- Carries a wire spool case behind a robot's turning shoulder, and holds one cable clip.
- Datum: the turning axis on the shoulder's flat top; x to the side, y to the rear (mm).
- The top has M6 threads at (14, 46), (14, 68), (46, 40) and (32, 72). It ends at about y 88; beyond that nothing supports the part.
- In front of the part, a cable boot 66 mm across stands on the turning axis, and a motor beside it reaches y 16.
- Spool case: foot centred at (30, 234), with four M6 threads on 50 × 60 that open downward.
- Cable clip: one M6 screw from above at (−135, 127).
- Load: 2.3 kg case and 15 kg of wire, about 170 N. The shoulder turns at up to 225°/s.
- Spatter and dust.
- 1,500 a year.

The spool hangs about 150 mm beyond its support, so bending sets the thickness. At the shoulder's edge the moment is 170 N × 0.15 m ≈ 25 N m. A steel plate 8 mm thick and 78 mm wide there has a section modulus of 78 × 8² / 6 = 832 mm³, which gives about 30 MPa. It sags by roughly 0.25 mm. That leaves room for the jolts of starting and stopping without ribs or bends.

A flat plate can be laser cut in one operation, so I use S235. A side arm, 28 mm wide at its end, reaches the cable clip and saves a separate bracket. Its M6 thread is cut directly in the 8 mm plate.

All eight fixing holes are 7 mm, to take up the scatter of two bolt patterns. The case's screws come from below, where the plate hangs free. Inner corners have 20 mm radii where the arm leaves the plate. Powder coating protects it.

CAD program (FreeCAD, mm):

```python
"""Spool plate."""

import math
import FreeCAD as App
import Part
from FreeCAD import Vector

SPOOL_AT = (30, 234, 503)  # middle of the spool; its height counts from the floor, 310 below the shoulder's top, and is not used here
SPOOL_PLATE_T = 8


def corners(u, v, about=(0, 0)):
    return [(about[0] + a * u, about[1] + b * v) for a, b in ((1, 1), (-1, 1), (-1, -1), (1, -1))]


def outline(points):
    """A face through corners (u, v, radius)."""
    bends = []
    for k, (u, v, radius) in enumerate(points):
        corner = Vector(u, v, 0)
        a, b = ((Vector(*points[j % len(points)][:2], 0) - corner).normalize() for j in (k - 1, k + 1))
        half = a.getAngle(b) / 2
        bends.append([corner + a * (radius / math.tan(half)),
                      corner + (a + b).normalize() * (radius / math.sin(half) - radius),
                      corner + b * (radius / math.tan(half))])
    edges = []
    for before, bend in zip(bends[-1:] + bends, bends):
        edges += [Part.LineSegment(before[-1], bend[0]).toShape(), Part.Arc(*bend).toShape()]
    return Part.Face(Part.Wire(edges))


def sized(points, d):
    return [(p[0], p[1], d) for p in points]


SPOOL_SCREWS = [(14, 46), (14, 68), (46, 40), (32, 72)]
SPOOL_FOOT_SCREWS = corners(25, 30, SPOOL_AT[:2])
J1_CLIP = (-135, 127)
SPOOL_PLATE = [(2, 34, 6), (60, 26, 6), (70, 90, 20), (70, 280, 8), (-10, 280, 8), (-10, 160, 20), (-152, 140, 10), (-152, 112, 10), (-10, 98, 20)]
SPOOL_PLATE_CUTS = sized(SPOOL_SCREWS + SPOOL_FOOT_SCREWS, 7) + sized([J1_CLIP], 6)

piece = outline(SPOOL_PLATE).extrude(Vector(0, 0, SPOOL_PLATE_T))
holes = [Part.makeCylinder(d / 2, SPOOL_PLATE_T + 2, Vector(x, y, -1)) for x, y, d in SPOOL_PLATE_CUTS]

result = piece.cut(holes)
Part.show(result)
```
